Raise a survey antenna above a field robot's camera platform. The platform is 5 mm thick, and an M8 bolt, 16 mm long, comes up through it on the antenna's axis. The antenna weighs 400 g, is 152 mm across, and screws onto a male 5/8-11 thread up to 16 mm deep. A jam nut 10 mm high locks it from below. One camera, 40 mm tall, stands 68 mm from the axis, so it lies partly under the antenna; leave at least 15 mm between them. A branch may catch the antenna with 100 N, about 27 mm above its seat. The thread has to unscrew after years of rain. One a robot, 40 a year.

It is round, threaded at both ends and needed in small numbers, so I turn it from 22 mm bar. Stainless 303 cuts freely and needs no coating, which would clog the 5/8-11 thread.

The antenna's seat lies 62 mm above the platform, 22 mm over the camera. The plain body takes 46 mm of that. A relief 4 mm long and 12.4 mm across follows, so that the thread can run out. The stud is 26 mm long: 12 mm for the jam nut and some travel, and 14 mm inside the antenna.

The relief is the thinnest place. A pull of 100 N acts 43 mm above it, so 4.3 N m on 187 mm³ gives 23 MPa.

Below, an M8 thread 14 mm deep takes the 11 mm of bolt that comes through the platform. The full 22 mm face bears on the sheet and keeps the post upright.

The part in FreeCAD (millimetres):

```python
"""Antenna post."""

from math import dist

import FreeCAD as App
import Part
from FreeCAD import Vector

ANTENNA_POST = 62
ANTENNA_NUT = 10


def chamfered(corners):
    """The points of a half section from corners (r, z), or (r, z, chamfer)."""
    points = []
    for k, corner in enumerate(corners):
        for other in (corners[k - 1], corners[(k + 1) % len(corners)])[: len(corner) - 1]:
            share = corner[2] / dist(corner[:2], other[:2]) if len(corner) == 3 else 0
            points.append(tuple(c + (o - c) * share for c, o in zip(corner[:2], other)))
    return points


def half_section(corners):
    """The face that is revolved about z."""
    points = [Vector(r, 0, z) for r, z in chamfered(corners)]
    return Part.Face(Part.makePolygon(points + points[:1]))


ANTENNA_STUD, ANTENNA_STUD_R, ANTENNA_RELIEF_R, ANTENNA_THREAD = 14, 7.94, 6.2, 14  # 5/8-11 survey thread
ANTENNA_SHOULDER = ANTENNA_POST - ANTENNA_NUT - 6
ANTENNA_SECTION = [(4, 0), (11, 0, 0.5), (11, ANTENNA_SHOULDER, 0.5), (ANTENNA_RELIEF_R, ANTENNA_SHOULDER), (ANTENNA_RELIEF_R, ANTENNA_SHOULDER + 4), (ANTENNA_STUD_R, ANTENNA_SHOULDER + 4), (ANTENNA_STUD_R, ANTENNA_POST + ANTENNA_STUD, 1.5), (0, ANTENNA_POST + ANTENNA_STUD),
                   (0, ANTENNA_THREAD + 6), (3.4, ANTENNA_THREAD + 4), (3.4, ANTENNA_THREAD), (4, ANTENNA_THREAD)]

result = half_section(ANTENNA_SECTION).revolve(Vector(0, 0, 0), Vector(0, 0, 1), 360)
Part.show(result)
```
